Six batteries, about 14 kg with their clamp, leave an outdoor robot downwards through its floor. This part carries them and closes the opening against road water. Two are needed a year.

Datum: centre of the opening, on the floor's underside, 62 mm above the ground; x across, y along.

- Opening 240 x 400 mm, corners 4 mm.
- Twelve M5 nuts in the floor: x ±134 at y ±60 and ±180; x ±60 at y ±214.
- A foam seal 6 mm wide and 3 mm thick runs round the opening, 1.5 mm from its edge, and is squeezed to 2 mm.
- Four M5 clamp posts at x ±77, y ±189.
- A 6 mm dowel at (135, -10) reaches 8 mm below the floor, and must allow one way round only.
- Two 10.5 mm screw heads stand below the floor at (135, 12) and (-135, -12).
- A drain valve for a 10 mm hole sits at (0, 189).
- Bumps reach 3 g. Stay 50 mm above the ground.

A flat plate does the whole job: 4 mm aluminium 6061, laser-cut to 292 x 452 mm, so that it laps 26 mm over the opening all round. Between the screw rows, 268 mm apart, the 137 N load bends it by about 0.2 mm, and by 0.6 mm at 3 g.

The seal lies in a groove milled 7 mm wide and 2 mm deep. The plate then meets the floor metal to metal, and the 3 mm foam is left with exactly 2 mm however hard the screws are driven. The groove runs inside the twelve screws that hold the plate to the floor, so the foam does not guard their holes: the floor's nuts are open at the top, and as drawn water can creep up the threads into the robot. A sealing washer under each head would not stop it, because water also reaches the threads between the two plates. The floor's designer is therefore asked for M5 self-clinching nuts that are closed at the top, with room for an M5 x 12 screw, whose tip stands 8 mm above the floor's underside. The four clamp-post screws pass through the plate inside the seal, where road water would enter by their 5.5 mm holes, so their heads are bedded in silicone sealant when the posts are fitted, and again whenever one has been out.

A 6.6 mm hole takes the dowel. There is none at the opposite place, so a tray that is turned round stops 8 mm short. Two 12 mm holes clear the screw heads. The drain hole is at one end, between two clamp posts. Powder coating protects the plate from wet grit.

CAD program (OpenSCAD, mm):

```openscad
/*
Battery tray. The hatch in the floor. With the robot on stands it is let down on a jack, with six batteries, their fuse and their plug.

The origin is on the ground, below the centre of the opening: the floor's underside is at z = 62.
*/

$fn = 96;

floor_z = 62;
plate_t = 4;
wall_t = 5;
inner_x = 120;
block_w = 20;
block_offset = 6;
seal_gap = 2;
battery_w = 77;
clamp_post_y = 189;
pack_opening = [2 * inner_x, 400];  // the middle six batteries come out through the floor, on a tray that laps over it
pack_lap = 26;
opening_r = 4;
plate_r = 12;
groove_offsets = [1, 8];
valve_d = 10;
pack_dowel_y = -10;
screw_clear_d = 5.5;
dowel_clear_d = 6.6;
block_clear_d = 12;
eps = 0.01;

middle_block_x = inner_x + wall_t + block_w / 2;
floor_screw_y = 2 * block_offset;
hatch_z = floor_z - plate_t;
pack_screw_x = pack_opening[0] / 2 + 14;
pack_screw_y = pack_opening[1] / 2 + 14;
pack_screw_pitch = 120;

post_screws = [for (x = [1, -1], y = [1, -1]) [x * battery_w, y * clamp_post_y]];
pack_screws = [
    for (s = [1, -1], k = [-1.5, -0.5, 0.5, 1.5]) [s * pack_screw_x, k * pack_screw_pitch],
    for (s = [1, -1], k = [-0.5, 0.5]) [k * pack_screw_pitch, s * pack_screw_y]
];
floor_screws = [for (s = [1, -1]) s * [middle_block_x, floor_screw_y]];
pack_dowel = [middle_block_x, pack_dowel_y];  // it butts against a wall block; a pack that is turned round lands on it, 8 short of home
drain_valve = [0, clamp_post_y];

module rounded_rectangle(size, r) {
    offset(r = r)
        square([size[0] - 2 * r, size[1] - 2 * r], center = true);
}

// Plain holes through the plate.
module holes(places, d) {
    for (p = places)
        translate([p[0], p[1], hatch_z - eps])
            cylinder(d = d, h = plate_t + 2 * eps);
}

// The floor's opening, grown by a distance from its edge.
module grown_opening(grow) {
    rounded_rectangle([for (size = pack_opening) size + 2 * grow], opening_r + grow);
}

// A band round the floor's opening, between two distances from its edge.
module hatch_band(inside, outside) {
    difference() {
        grown_opening(outside);
        grown_opening(inside);
    }
}

module hatch() {
    difference() {
        translate([0, 0, hatch_z])
            linear_extrude(plate_t)
                rounded_rectangle([for (size = pack_opening) size + 2 * pack_lap], plate_r);

        translate([0, 0, floor_z - seal_gap])
            linear_extrude(seal_gap + eps)
                hatch_band(groove_offsets[0], groove_offsets[1]);

        holes(concat(pack_screws, post_screws), screw_clear_d);  // the pack's screws need closed nuts in the floor; the posts' screws are bedded in silicone
        holes(floor_screws, block_clear_d);
        holes([pack_dowel], dowel_clear_d);
        holes([drain_valve], valve_d);
    }
}

hatch();
```
